This part closes the free end of a conveyor roller and carries it on a sealed 6203 bearing (17 x 40 x 12 mm) round a fixed stub. With its outer face as zero and depths inward, the tube's end face stands at 28 mm (67 mm outside, bored to 63.6 mm for 32 mm), the bearing lies from 9 to 21 mm with a DIN 472 40 x 1.75 circlip behind it, and the stub has a 20.4 mm collar that dust must not pass, plus a 22.5 mm spring and a small circlip behind the bearing. It takes up to 1,000 N radially and 100 N outward along the axis, runs about 30 K above the room, shows a flush 61 mm label 0.25 mm thick on its face, and is needed 10,000 times a year.

I turn it from 6061 bar: light, clean enough to show bare, and needing no die at this volume.

The spigot is 63.66 mm, 0.06 mm tight in the tube, and 30 mm long; the 67 mm shoulder at 28 mm stops it. The bearing seat is 39.98 mm, to N7. Aluminium outgrows the steel ring by about 0.014 mm at 30 K, so a 40.00 mm ring stays tight, though only just. The fit alone does not hold every ring: N7 lets the seat reach 39.992 mm and a ring may measure 39.989 mm, which leaves 0.003 mm of play cold and 0.017 mm warm, and a loose ring would creep and wear the seat. So I fit the outer ring with retaining compound, of a grade that fills 0.05 mm. Ring and seat are first wiped free of oil, and the compound goes on thinly, clear of the bearing's seals. A shoulder 3 mm wide at 9 mm takes the outward push, and the bore is relieved 1 mm ahead of it so that the cap turns clear of the inner ring.

The front web is 7.75 mm thick behind the label, with a 21 mm hole, which leaves a 0.3 mm gap round the stub's collar against coarse dust. Fine dust can pass this gap when it is empty, so the gap alone would miss the need that dust must not pass the collar. I therefore have the collar coated with grease 0.5 mm thick, more than the gap, before the cap goes over it, to fill the gap and catch fine dust; the bearing's own seals stop what still gets by. Behind the circlip groove the bore opens to 53 mm, which saves mass, gives the pliers room and still leaves a 5.3 mm spigot wall. The label lies in a 61.3 mm recess, 0.25 mm deep.

The model, in build123d:

```python
"""Tail cap."""

import math
from build123d import *

TUBE_D = 67
TUBE_SEAT = 63.6
LEAD = 1.5
LEAD_DROP = round(LEAD * math.tan(math.radians(15)), 1)
TAIL_SPIGOT_L = 30
TAIL_CAP_GRIP = 0.06
TAIL_RING_GRIP = 0.02
STUB_D, TAIL_SEAT, TAIL_RING = TAIL_BEARING = 17, 40, 24.4  # 6203
BEARING_W, SHOULDER = 12, 3
TAIL_CLIP = (42.5, 1.75, 3.9, 5.8, 2.5, 7)
CLIP_PLAY = 0.1
NECK_D, NECK_L, WAIST_D, WAIST_Z, CAP_L, CAP_EDGE = 65, 17, 64.2, 20, 28, 0.5
LABEL_T = 0.25
RECESS_D = 61.3
CAP_HOLE = 21
CAP_WALL, TAIL_BEARING_Z, HOLLOW_D, HOLLOW_Z = 8, 9, 53, 27
TAIL_CLIP_Z = TAIL_BEARING_Z + BEARING_W


def clip_groove(clip, z):
    return clip[0], z, z + clip[1] + CLIP_PLAY


TAIL_GROOVE = clip_groove(TAIL_CLIP, TAIL_CLIP_Z)
ON_Z = (Align.CENTER, Align.CENTER, Align.MIN)


def boss(d, start, end, mode=Mode.ADD):
    with Locations((0, 0, start)):
        Cylinder(d / 2, end - start, align=ON_Z, mode=mode)


def bore(d, start, end):
    boss(d, start, end, Mode.SUBTRACT)


def rims(*places):
    """The circular edges at these (diameter, z)."""
    return [e for e in edges().filter_by(GeomType.CIRCLE)
            if any(abs(2 * e.radius - d) < 0.1 and abs(e.arc_center.Z - z) < 0.01 for d, z in places)]


def lead_in(d, z):
    rim = rims((d, z))
    end_face = next(f for f in faces().filter_by(Plane.XY) if rim[0] in f.edges())
    chamfer(rim, LEAD_DROP, LEAD, reference=end_face)


end = CAP_L + TAIL_SPIGOT_L
with BuildPart() as cap:
    with BuildSketch(Plane.XZ):
        Polygon((0, 0), (NECK_D / 2, 0), (NECK_D / 2, NECK_L), (WAIST_D / 2, WAIST_Z), (TUBE_D / 2, CAP_L), (0, CAP_L), align=None)
    revolve(axis=Axis.Z)
    boss(TUBE_SEAT + TAIL_CAP_GRIP, CAP_L, end)
    bore(RECESS_D, 0, LABEL_T)
    bore(CAP_HOLE, 0, end)  # grease fills the gap round the stub's collar
    bore(TAIL_SEAT - 2 * SHOULDER, CAP_WALL, end)
    bore(TAIL_SEAT - TAIL_RING_GRIP, TAIL_BEARING_Z, end)  # 6203 seat, N7: can be loose in the warm aluminium, so the ring is fitted with retaining compound
    bore(*TAIL_GROOVE)
    bore(HOLLOW_D, HOLLOW_Z, end)
    chamfer(rims((NECK_D, 0), (TAIL_SEAT, HOLLOW_Z), (HOLLOW_D, end)), CAP_EDGE)
    lead_in(TUBE_SEAT, end)

result = cap.part
```
